2,700 a year of a small part that holds the track frames of a load carrier off its hull. Each frame hangs on nine of them.

- The frame's inner plate is 8 thick, with an 18.1 mm hole for each. The hull's outer face lies 39 mm from the plate's near face.
- From inside the hull, an M12 x 25 bolt comes through a 2.5 mm washer and the 6 mm hull wall. Frames must come off for repair with nothing to hold on the track side.
- When half the laden machine rests near one bolt, that bolt pulls with about 10 kN.
- At one place a gearbox flange covers the plate's far face, so nothing may stand beyond it.
- The track throws mud and water at the plate.

A round spacer with its own thread needs no nut on the track side. At 2,700 a year it suits bar turning: 30 mm S355, which welds well to the frame plate and is then painted with it.

The body is 39 long, the distance to the hull. A 17.8 mm spigot, 6 long, centres it in the 18.1 hole for welding and stops 2 short of the far face, clear of the gearbox flange.

The bolt reaches 25 - 2.5 - 6 = 16.5 mm into the boss, 1.4 diameters, which is ample for 10 kN in steel. The thread is 20 deep and its core hole 26, so the bolt can't bottom. The hole is blind: solid metal stays between it and the track side, and keeps mud out of the thread. A 1 mm chamfer takes the burr off the hull end.

The model, in FreeCAD:

```python
"""Frame boss."""

import math
import FreeCAD as App
import Part
from FreeCAD import Vector

TRACK_Y = 300
FRAME_GAP = 110
FRAME_T = 8
FRAME_FACE = TRACK_Y - FRAME_GAP / 2  # the inner plate's outer face, from the centre plane
BOSS_D = 30
BOSS_SPIGOT_D = 17.8
HULL_Y = 198
PITCH = {3: 0.5, 4: 0.7, 5: 0.8, 6: 1, 8: 1.25, 10: 1.5, 12: 1.75, 16: 2, 20: 2.5}


def turned(profile):
    """Revolves corners (radius, z) about z."""
    points = [Vector(r, 0, z) for r, z in profile]
    face = Part.Face(Part.makePolygon(points + points[:1]))
    return face.revolve(Vector(0, 0, 0), Vector(0, 0, 1), 360)


BOSS_L, BOSS_SPIGOT_L = FRAME_FACE - FRAME_T - HULL_Y, FRAME_T - 2
BOSS = [(0, BOSS_L), (BOSS_D / 2 - 1, BOSS_L), (BOSS_D / 2, BOSS_L - 1), (BOSS_D / 2, 0), (BOSS_SPIGOT_D / 2, 0),
        (BOSS_SPIGOT_D / 2, 1 - BOSS_SPIGOT_L), (BOSS_SPIGOT_D / 2 - 1, -BOSS_SPIGOT_L), (0, -BOSS_SPIGOT_L)]
BOSS_THREAD_L, BOSS_DRILL_L = 20, 26


def blind_thread(d, mouth, length, drilled, way=-1):
    """A tapped hole along z from mouth, with its core hole and the drill's point."""
    core = round(d - PITCH[d] - 0.01, 1) / 2
    steps = [(0, 0), (d / 2, 0), (d / 2, length), (core, length), (core, drilled), (0, drilled + core / math.tan(math.radians(59)))]
    return turned([(r, mouth + way * depth) for r, depth in steps])


boss = turned(BOSS).cut(blind_thread(12, BOSS_L, BOSS_THREAD_L, BOSS_DRILL_L))

result = boss
Part.show(result)
```
